Could you size the front corner and middle uprights of a machine housing that takes pallets apart? Each stands on a steel pad whose top is 6 mm above the floor, and carries a 100 mm square rail whose underside is at 2,850 mm. More 100 mm rails meet its sides at several heights, and thin wall panels are fixed to those rails. Beside each middle upright, one tall panel is welded to the upright itself.

On top run the tracks of a heavy roller deck. Deck, tracks and a layer of sacks come to about 10 kN; assume the worst, all of it on one upright whose head is free to sway. Indoors, dusty, -15 to 40 °C. The yearly need is 160.

An upright this tall fails by buckling long before it crushes, so the section's width counts. S235 square tube of 100 x 100 x 3 mm is also as wide as the 100 mm rails, so they end flush with it. Its corners are rounded to 6 mm, though, which leaves a flat of 88 mm. The rails' side walls meet the rounding, and the weld there must fill a groove up to 6 mm deep.

With its foot fixed and its head free, it buckles at about 110 kN, eleven times the load. A 50 x 50 x 2.5 tube would go at about 11 kN, which is no margin at all. Plain compression is only 10,000 / 1,141 = 9 MPa.

The tube is sawn square at both ends to 2,844 mm, the distance from pad to rail. It has no holes, because pads, rails and panels are all welded on, and it is painted after that.

CAD program (build123d, mm):

```python
"""Housing post. It stands along z; z = 0 is its lower end, on the pad, 6 mm above the floor."""

import math
from collections import namedtuple
from build123d import *

TABLE_Z = 2120
TABLE_T = 30
SEAT_PAD_T = 10
LEG, LEG_WALL, LEG_GAP = 200, 6, 1180
TIE = 180
TIE_WALL = 5
FOOT_T = 20
LOWER_ARM = 1300
EYE_W = 50
EYE_REACH = 80
ROOT_GAP = 3
DRIVE_ROD_W = 80
DRIVE_ROD_WALL = 5
CHAIN_PITCH = 9.525  # ISO 606 06B
TINE_PITCH = 12 * CHAIN_PITCH
JAW_PLATE_L = 630
JAW_TUBE = 30
CONVEYOR_HALF = 473
CHANNEL_H = 110
CHANNEL_T = 3
CHANNEL_RISE = 60
PICK_X = 2845
PICK_Z = 2420
ROLLER_DROP = 36
INCLINE_HEAD = Vector(3812, 0, 2395)
INCLINE = 21
LOW_HEAD = Vector(5470, 0, 1785)
POST = 50
POST_WALL = 2.5
PAD_T = 6
PICK_LEGS, INCLINE_LEGS, LOW_LEGS = (PICK_X - 7 * TINE_PITCH, PICK_X + 7 * TINE_PITCH), (3870, 4530, 5190), (5490, 7550, 10490, 12550)


def incline_underside(x):
    return INCLINE_HEAD.Z - (x - INCLINE_HEAD.X) * math.tan(math.radians(INCLINE)) - (CHANNEL_H - CHANNEL_RISE) / math.cos(math.radians(INCLINE))


HOUSE_HALF = 1200
HOUSE_H = 2950
HOUSE_L = 3450
FRAME = 100
FRAME_WALL = 3
HEAD_RAIL_WALL = 6
HOUSE_POSTS = (50, 2380, 3220)
CROSS_HALF = 790
Guide = namedtuple("Guide", "size length carriage screw rows shim")  # a bought rack axis
DECK_AXIS, LIFT_AXIS = Guide(60, HOUSE_L, 400, 12, (360, 290), 3), Guide(120, HOUSE_H - 140, 400, 16, (350, 280), 3)  # shims are picked to suit the weldments
DECK_BAR_T = 10
DECK_HALF = HOUSE_HALF - 0.75 * DECK_AXIS.size - DECK_AXIS.shim - DECK_BAR_T
BRACE_Z, OUTRIGGER_L = 650, 880
PLATFORM_L = 1700
CHEEK_T = 12
TUBES = {
    "drive rod": (DRIVE_ROD_W, EYE_W, DRIVE_ROD_WALL, LOWER_ARM - 2 * (EYE_REACH + ROOT_GAP)),
    "jaw tube": (JAW_TUBE, JAW_TUBE, 2, JAW_PLATE_L - 20),
    "pedestal leg": (LEG, LEG, LEG_WALL, TABLE_Z - SEAT_PAD_T - TABLE_T - FOOT_T),
    "pedestal tie": (TIE - 30, TIE, TIE_WALL, LEG_GAP - LEG),
    "pedestal joist": (100, 150, TIE_WALL, LEG_GAP - TIE + 30),
    "pick leg": (POST, POST, POST_WALL, PICK_Z + ROLLER_DROP - CHANNEL_H - PAD_T),
    "low leg": (POST, POST, POST_WALL, LOW_HEAD.Z + CHANNEL_RISE - CHANNEL_H - PAD_T),
    **{f"{name} incline leg": (POST, POST, POST_WALL, incline_underside(x) - PAD_T, -INCLINE) for name, x in zip(("long", "middle", "short"), INCLINE_LEGS)},
    "cross tie": (POST, POST, POST_WALL, 2 * (CONVEYOR_HALF - POST)),
    "pick tie": (POST, POST, POST_WALL, PICK_LEGS[1] - PICK_LEGS[0] - POST),
    "incline tie": (POST, POST, POST_WALL, INCLINE_LEGS[1] - INCLINE_LEGS[0] - POST),
    "end tie": (POST, POST, POST_WALL, LOW_LEGS[1] - LOW_LEGS[0] - POST),
    "middle tie": (POST, POST, POST_WALL, LOW_LEGS[2] - LOW_LEGS[1] - POST),
    "bed bearer": (POST, POST, POST_WALL, 2 * (CONVEYOR_HALF - CHANNEL_T)),
    "cross bed bearer": (POST, 80, FRAME_WALL, 2 * (CROSS_HALF - CHANNEL_T)),
    "housing post": (FRAME, FRAME, FRAME_WALL, HOUSE_H - FRAME - PAD_T),
    "lift post": (FRAME, FRAME, 2 * FRAME_WALL, HOUSE_H - FRAME - PAD_T),
    "housing head rail": (FRAME, FRAME, HEAD_RAIL_WALL, HOUSE_POSTS[2] + FRAME / 2),
    "housing side rail": (FRAME, FRAME, FRAME_WALL, HOUSE_POSTS[1] - HOUSE_POSTS[0] - FRAME),
    "housing short rail": (FRAME, FRAME, FRAME_WALL, HOUSE_POSTS[2] - HOUSE_POSTS[1] - FRAME),
    "housing cross rail": (FRAME, FRAME, FRAME_WALL, 2 * HOUSE_HALF - FRAME),
    "platform beam": (FRAME, FRAME, 5, 2 * (HOUSE_HALF - 0.75 * LIFT_AXIS.size - LIFT_AXIS.shim - CHEEK_T)),
    "platform riser": (FRAME - 20, FRAME - 20, FRAME_WALL, 310),
    "platform bearer": (FRAME, POST, 4, PLATFORM_L - 2 * POST),
    "platform rim": (POST, POST, POST_WALL, PLATFORM_L),
    "outrigger": (POST, POST, POST_WALL, OUTRIGGER_L),
    "outrigger brace": (POST, POST, POST_WALL, (BRACE_Z - PAD_T - POST) * math.sqrt(2), 45, -45),
    "deck tie": (70, 30, FRAME_WALL, 2 * DECK_HALF),
}


def box_tube(w, h, wall, length, mitre=0, foot=0):
    """Hollow section along z, its ends cut square or at a slope along x."""
    with BuildPart() as tube:
        with BuildSketch(Plane.XY.offset(-w)):
            RectangleRounded(w, h, 2 * wall)
            RectangleRounded(w - 2 * wall, h - 2 * wall, wall, mode=Mode.SUBTRACT)
        extrude(amount=length + 2 * w)
        split(bisect_by=Plane((0, 0, 0), z_dir=(-math.tan(math.radians(foot)), 0, 1)))
        split(bisect_by=Plane((0, 0, length), z_dir=(-math.tan(math.radians(mitre)), 0, 1)), keep=Keep.BOTTOM)
    return tube.part


result = box_tube(*TUBES['housing post'])
```
